This part is the lower rear wall of the lagging round a vacuum oven's chamber, where two pipes come out. Heights are from the steel deck it stands on, widths from the oven's centre line, depths rearward from the ends of the side boards.

- The side boards' outer faces are 302 mm out; their ends must be covered.
- Seen from the front, a 25 mm pipe passes 112 mm left of centre and a 10 mm pipe 22 mm left, both centred 206.5 mm up.
- The larger pipe starts to bend down at 23 mm deep, on a 50 mm centre-line radius. Its vertical run begins 60.5 mm deep.
- This part is in place before the chamber, pipes attached, is lowered from above.
- A plain-edged board then stands on it and closes the rest of the rear.
- Gaps round the pipes can be packed with loose fibre.
- The chamber reaches 200 °C; 300 ovens are built a year.

Because the pipes arrive from above, holes will not do: they need notches open at the top. The board therefore ends at 219.5 mm, 0.5 mm over the larger pipe, and the plain board above closes the notches.

Each notch is 26 mm wide with a round bottom, giving the 25 mm pipe 0.5 mm a side. That pipe is already bending inside the board. At the rear face, 17 mm into the bend, its underside is 50 - √(37.5² - 17²) = 16.6 mm below the port's centre. The notch goes 18 mm below; one that merely followed the straight pipe, 13 mm below, would foul. The same notch serves the 10 mm pipe, with the slack packed.

The board is 604 mm wide, to cover the side boards' ends, and 40 mm thick, which leaves 20.5 mm to the pipe's vertical run. Ceramic fibre board stands the heat and its own weight on edge. It is sawn from slab and the two notches are routed.

The part in FreeCAD (millimetres):

```python
"""Port insulation.

x runs right from the oven's centre line, seen from the front; y runs up from
the chamber's axis, 341.5 above the deck; z runs forward from the ends of the
side boards, so depths are negative.
"""

import FreeCAD as App
import Part
from FreeCAD import Vector

T = 1.5
WAIST = 820
DECK_Z = WAIST - T
AXIS_Z = 1160
BORE = 450
WALL = 4
RING_W = 33
SKIN = BORE / 2 + WALL
RING = SKIN + RING_W
LAGGING = 40
PIPE_SLOT = 26
PUMP_X = -112
GAUGE_X = -22
PORT_Z = -135

LAGGING_SPLIT = PORT_Z + PIPE_SLOT / 2


def pipe_notch(x):
    r = PIPE_SLOT / 2
    low = LAGGING_SPLIT - (PIPE_SLOT + 10) / 2
    high = LAGGING_SPLIT + (PIPE_SLOT + 10) / 2
    outline = [
        Part.Arc(Vector(x - r, low, 0), Vector(x, low - r, 0), Vector(x + r, low, 0)),
        Part.LineSegment(Vector(x + r, low, 0), Vector(x + r, high, 0)),
        Part.Arc(Vector(x + r, high, 0), Vector(x, high + r, 0), Vector(x - r, high, 0)),
        Part.LineSegment(Vector(x - r, high, 0), Vector(x - r, low, 0)),
    ]
    face = Part.Face(Part.Wire([edge.toShape() for edge in outline]))
    return face.extrude(Vector(0, 0, -LAGGING))


half = RING + LAGGING
bottom = DECK_Z - AXIS_Z
board = Part.makeBox(
    2 * half, LAGGING_SPLIT - bottom, LAGGING, Vector(-half, bottom, -LAGGING)
)
for x in (PUMP_X, GAUGE_X):
    board = board.cut(pipe_notch(x))

result = board
Part.show(result)
```
